A stroke counter has one push button for changing its display, and this is the piece that the finger touches. Under it, on a circuit board, is a switch whose 3.5 mm round plunger stands 5 mm above the board, moves 0.25 mm and needs 1.6 N. Above it the counter's case, 2.2 mm thick with its underside 6.8 mm above the board, has a round hole of 10.4 mm. The piece must not fall out or jam, and it goes in from behind before the board does. The counter is made 20,000 times a year.

The finger needs a broad top and the switch a small, central push, so the key is a round cap with a pin in its middle. It is 10 mm across, which leaves 0.2 mm all round in the case's hole, and 5 mm high, so it stands 1 mm above the case.

A 13 mm collar at the foot can't pass the hole. It is 1.2 mm thick and leaves 0.6 mm under the case, so the key floats free and never preloads the switch.

The pin is 2.4 mm across at its end and rests on the 3.5 mm plunger. Around it the key is hollow, 3.5 mm deep, which leaves a top and a side wall of about 1.5 mm. The pin is thicker, 2.6 mm at its root, so a shallow sink mark is likely in the middle of the top. The key works all the same; if the top must be flawless, a cross of 0.9 mm ribs, 0.6 of the wall, has to take the round pin's place. It is injection moulded ABS, gated at the collar, where the mark is hidden. The top edge is rounded by 0.8 mm.

The model, in FreeCAD:

```python
"""Key. z = 0 is its foot and the pin's end, 5 mm above the board; z points up to the finger."""

import FreeCAD as App
import Part
from FreeCAD import Vector

KEY_D = 10

profile = [(0, 0), (1.2, 0), (1.3, 3.5), (3.5, 3.5), (3.6, 0), (KEY_D / 2 + 1.5, 0), (KEY_D / 2 + 1.5, 1.2), (KEY_D / 2, 1.2), (KEY_D / 2 - 0.1, 5), (0, 5)]

wire = Part.makePolygon([Vector(x, 0, z) for x, z in profile + profile[:1]])
key = Part.Face(wire).revolve(Vector(0, 0, 0), Vector(0, 0, 1), 360)

top_edges = [e for e in key.Edges if isinstance(e.Curve, Part.Circle) and abs(e.Curve.Center.z - 5) < 1e-6]
result = key.makeFillet(0.8, top_edges)
Part.show(result)
```
